An energy chain slides along the first 5.28 m of a steel trough. Two bars, one against each side wall, must carry it there.

1. The trough is 154 mm wide inside, with 2 mm inside bend radii. Measure x from its end and z from its inside floor.
2. The chain is 149 mm wide and rests only on a 12 mm band along each edge. It can wander 2.5 mm to either side. Its underside must run at z = 60.
3. Each wall is 2 mm thick and has eleven slots for M6 screws at z = 47, the first at x = 240 and the rest 480 mm apart. A screw can move 8 mm each way along its slot.
4. The chain and its cables weigh about 30 N/m and move at 0.44 m/s, without grease.
5. The hall runs from 5 to 35 °C, is set up at 20 °C, and is dusty.
6. Ten bars a year.

The chain runs dry, so the bar is HDPE, which slides well without grease and ignores water.

With the chain centred, its band reaches 2.5 + 12 = 14.5 mm from the wall, and 17 mm when the chain wanders away. A 20 mm thick bar still carries the whole band.

The bar is 58 mm high. Its top is at z = 60, and its lower edge stays 2 mm off the floor, clear of the bend.

HDPE grows a lot with heat. Over 15 °C each half of the bar moves about 2,640 × 1.5×10⁻⁴ × 15 = 6 mm, which the wall's slots allow, so the bar needs only round 6.6 mm holes. They are countersunk so that the screw heads lie flush.

It is sawn from strip, 5,280 mm long, then drilled.

The model, in FreeCAD:

```python
"""Runway glide.

Along x from 0, drawn lying on its wall side: the face toward the trough's middle is up, and y = 0 is 31 above the trough's inside floor.
"""

import FreeCAD as App
import Part
from FreeCAD import Vector

CLEAR = {3: 3.4, 4: 4.5, 5: 5.5, 6: 6.6, 8: 9, 10: 11, 12: 13.5}  # ISO 273, medium
COUNTERSINK = 2.24  # ISO 10642 head, in diameters
SHEET_T, SHEET_R = 2, 2
TROUGH = (158, 100)
TROUGH_PITCH = 480
GLIDE_W = 20
GLIDE_SCREW_BELOW = 13
RUNWAY_GLIDE = 11 * TROUGH_PITCH
CHAIN_PLAY = 5  # in its channel, whose walls are smooth inside
RUNWAY_CHAIN = (TROUGH[0] - 2 * SHEET_T - CHAIN_PLAY, 60, 75, 67)


def row(length, pitch, count=None):
    """Places at an even pitch, centred on a length."""
    count = count or round(length / pitch)
    return [(length - (count - 1) * pitch) / 2 + k * pitch for k in range(count)]


def glide_holes(length, pitch, chain):
    return [Vector(x, (chain[1] - SHEET_R) / 2 - GLIDE_SCREW_BELOW, GLIDE_W) for x in row(length, pitch)]


def countersunk_hole(place, radius, head_radius, depth):
    """A screw hole down from a place, with a 90 degree countersink."""
    down = Vector(0, 0, -1)
    hole = Part.makeCylinder(radius, depth, place, down)
    return hole.fuse(Part.makeCone(head_radius, 0, head_radius, place, down))


length = RUNWAY_GLIDE
pitch = TROUGH_PITCH
chain = RUNWAY_CHAIN

width = chain[1] - SHEET_R
bar = Part.makeBox(length, width, GLIDE_W, Vector(0, -width / 2, 0))
bar = bar.cut([
    countersunk_hole(place, CLEAR[6] / 2, 6 * COUNTERSINK / 2, GLIDE_W)
    for place in glide_holes(length, pitch, chain)
])

result = bar.removeSplitter()
Part.show(result)
```
